When a breaker's closing spring is fully charged, a small roller on a rotating disc lands on a latch and holds the camshaft. Design the stud that carries this roller. The disc is 8 thick and has an 8 mm hole for it, 32 from the camshaft's axis. The roller has an 8 mm bore, is 16 outside and 9 wide, and must turn freely just off the disc's face. The stud may not stand out behind the disc. The spring's pull gives about 310 N on the roller at rest, with a knock of about 1 J at each landing, 10,000 times over the breaker's life. The roller must come off for service. It's a greased indoor mechanism, built 1,500 times a year.

A cantilevered journal that is knocked 10,000 times wants a tough steel, so the stud is turned from 42CrMo4, and its seat and journal are ground. The seat is 8.03 mm, a press fit that grips over 6.5 mm of the disc's 8, between the chamfer at its end and the relief at the collar. A 12 mm collar, 1.5 mm thick, stops it at the face and keeps the roller clear of the disc.

The journal is 7.95 mm for a running fit. A clip groove starts 11 mm from the disc, which gives the roller 0.5 mm of end play in all and lets it come off without pressing out the stud.

Both ground diameters end in a small round relief at the collar, so the wheel can run out and no sharp corner is left. The relief behind the collar is the weakest place, 7 mm across. There 310 N x 6.7 mm gives about 60 MPa. Hardened and tempered to a yield point of 900 MPa, the stud takes about 4,600 N on the roller before it bends for good, 15 times the load at rest. That doesn't yet prove the landing: to stop 1 J within 4,600 N, the latch, its mounting and the camshaft must give 2 x 1 J / 4,600 N, or about 0.4 mm, as the stud itself hardly gives. So 10,000 landings on a first breaker must show that the stud neither bends nor cracks at this relief, before the series is built.

CAD program (CadQuery, mm):

```python
"""Catch stud."""

import cadquery as cq

RUNNING, PRESS, END_PLAY, SIDE_PLAY, RELIEF_R = 0.05, 0.03, 0.3, 0.2, 0.5
CLIPS = {5: (4, 9, 0.7), 6: (5, 11, 0.7), 8: (6, 12, 0.7), 10: (8, 16, 1), 12: (9, 18.5, 1.1), 16: (12, 23, 1.3)}  # DIN 6799, by shaft: groove, outside, thickness
SWITCH_CAM_T = 8
CATCH_W = 9
CATCH_STUD_D = 8
CATCH_COLLAR_T = 1.5
CATCH_CLIP = CATCH_COLLAR_T + SIDE_PLAY + CATCH_W + END_PLAY

collar, tip = 12, 2.5
edge = 0.5
press_r = (CATCH_STUD_D + PRESS) / 2
running_r = (CATCH_STUD_D - RUNNING) / 2
groove_r = CLIPS[CATCH_STUD_D][0] / 2
groove_top = CATCH_CLIP + CLIPS[CATCH_STUD_D][2] + RUNNING
top = CATCH_CLIP + tip

result = (
    cq.Workplane("XZ")
    .moveTo(0, -SWITCH_CAM_T)
    # press-fit end, with a grinding relief under the collar
    .lineTo(press_r - edge, -SWITCH_CAM_T)
    .lineTo(press_r, -SWITCH_CAM_T + edge)
    .lineTo(press_r, -2 * RELIEF_R)
    .threePointArc((press_r - RELIEF_R, -RELIEF_R), (press_r, 0))
    # collar
    .lineTo(collar / 2, 0)
    .lineTo(collar / 2, CATCH_COLLAR_T)
    .lineTo(running_r, CATCH_COLLAR_T)
    # running end, with a grinding relief and the clip groove
    .threePointArc(
        (running_r - RELIEF_R, CATCH_COLLAR_T + RELIEF_R),
        (running_r, CATCH_COLLAR_T + 2 * RELIEF_R),
    )
    .lineTo(running_r, CATCH_CLIP)
    .lineTo(groove_r, CATCH_CLIP)
    .lineTo(groove_r, groove_top)
    .lineTo(running_r, groove_top)
    .lineTo(running_r, top - edge)
    .lineTo(running_r - edge, top)
    .lineTo(0, top)
    .close()
    .revolve(360, (0, 0, 0), (0, 1, 0))
)
```
